- Cover over circuit boards and a gear drive on a microscope's base; 24 V inside. 40 a year.
- Datum: the drive's upright shaft at the base's surface; x right, y rear, z up.
- It rests on four M3 posts, 70 high, at (25, 66), (−55, 66), (−55, −268) and (60, −268).
- The gear, 74 mm across on the shaft, reaches z 69. The 8 mm shaft passes out through the top.
- A stop button with a 30 mm head stands out of the top at (−44, −54).
- At the left, a fixed panel at x −65.5 carries sockets and a key hole, y −30 to 50, up to z 57.
- Cables leave at the right, y −14 to 54, up to z 18.
- Room: x −75 to 78, y −287 to 85; an arm's removable hub turns at z 93.
- It must lift straight off with every lead still plugged in.

Nothing may be fixed to the cover, or its lead would hold it back. So it is an open-bottomed tray, 140 × 355 mm and 71 mm high, that drops over everything.

Each thing that stands out gets an opening it can pass. The button has a 32 mm hole and the shaft an 11 mm one. The left wall is cut away from the bottom edge up to z 60, past sockets and key hole. The right wall is open up to z 21 for the cables, with room for an edge strip.

The sheet is 1.2 mm 5052, which folds without cracking at a 1.2 mm inside radius. The four walls end 0.3 mm above the base, so the box sits on its posts and not on its edges. The corners stay open by 0.5 mm, which saves welding.

Laser and press brake need no tool of its own, which matters at 40 a year.

The model, in CadQuery:

```python
"""Drive box. The solid's x and y count from the shaft, and its z from the top's inside, 70 above the base.
The places listed below count x from the microscope's axis, 260 to the right of the shaft."""

import math
import cadquery as cq

CLEARANCE = {3: 3.4}
SHEET, BEND, SEAM, CORNER = 1.2, 1.2, 0.3, 0.5  # covers: thickness, inside radius, gap to the neighbours, gap at the folded corners
DRIVE_BOX = dict(x=(-327, -187), y=(-280, 75), height=70, posts=[(-235, 66), (-315, 66), (-315, -268), (-200, -268)])
STOP_BUTTON = (-304, -54)
STOP_HEAD = 30
SOCKET_PANEL = dict(opening=((-33, 53), 60))  # stands behind an opening in the box's left wall
CABLE_WAY = dict(y=(-20, 56), height=21)  # into the drive box
TRANSFER = dict(reach=260, shaft=8)


def block(x, y, z):
    """A box over three spans."""
    return cq.Workplane("XY", origin=(x[0], y[0], z[0])).box(x[1] - x[0], y[1] - y[0], z[1] - z[0], centered=False)


def flange(edge, right, left, gap, drop):
    """The bend and wall on the +x side, between the edges to its right (-y) and left (+y)."""
    outer = BEND + SHEET
    flat = edge - outer
    c = math.sqrt(0.5)
    bend = (
        cq.Workplane("XZ", origin=(0, outer - right, 0))
        .moveTo(flat, 0)
        .lineTo(flat, SHEET)
        .threePointArc((flat + outer * c, outer * c - BEND), (edge, -BEND))
        .lineTo(edge, -outer)
        .lineTo(edge - SHEET, -outer)
        .lineTo(edge - SHEET, -BEND)
        .threePointArc((flat + BEND * c, BEND * c - BEND), (flat, 0))
        .close()
        .extrude(-(right + left - 2 * outer))
    )
    return bend.union(block((edge - SHEET, edge), (gap - right, left - gap), (-drop, -outer)))


def tray(x, y, drop):
    """A folded cover: its top's inside lies on z = 0, and a flange hangs from each side."""
    outer = BEND + SHEET
    top = block((x[0] + outer, x[1] - outer), (y[0] + outer, y[1] - outer), (0, SHEET))
    for turn, edge, right, left, gap in [
        (0, x[1], -y[0], y[1], SHEET + CORNER),
        (90, y[1], x[1], -x[0], SEAM),
        (180, -x[0], y[1], -y[0], SHEET + CORNER),
        (270, -y[0], -x[0], x[1], SEAM),
    ]:
        top = top.union(flange(edge, right, left, gap, drop).rotate((0, 0, 0), (0, 0, 1), turn))
    return top


reach, height = TRANSFER["reach"], DRIVE_BOX["height"]
x = tuple(v + reach for v in DRIVE_BOX["x"])
opening_y, opening_top = SOCKET_PANEL["opening"]

sockets = block((x[0], x[0] + SHEET), opening_y, (-height - 10, opening_top - height)).edges("|X").fillet(4)
cable_outlet = block((x[1] - SHEET, x[1]), CABLE_WAY["y"], (-height - 10, CABLE_WAY["height"] - height)).edges("|X").fillet(4)

cover = (
    tray(x, DRIVE_BOX["y"], height - SEAM)
    .faces(">Z")
    .workplane(origin=(0, 0, 0))
    .pushPoints([(px + reach, py) for px, py in DRIVE_BOX["posts"]])
    .hole(CLEARANCE[3])
    .pushPoints([(0, 0)])
    .hole(TRANSFER["shaft"] + 3)
    .pushPoints([(STOP_BUTTON[0] + reach, STOP_BUTTON[1])])
    .hole(STOP_HEAD + 2)  # it lifts off over the stop button
    .cut(sockets)  # and over the sockets
    .cut(cable_outlet)
)

result = cover
```
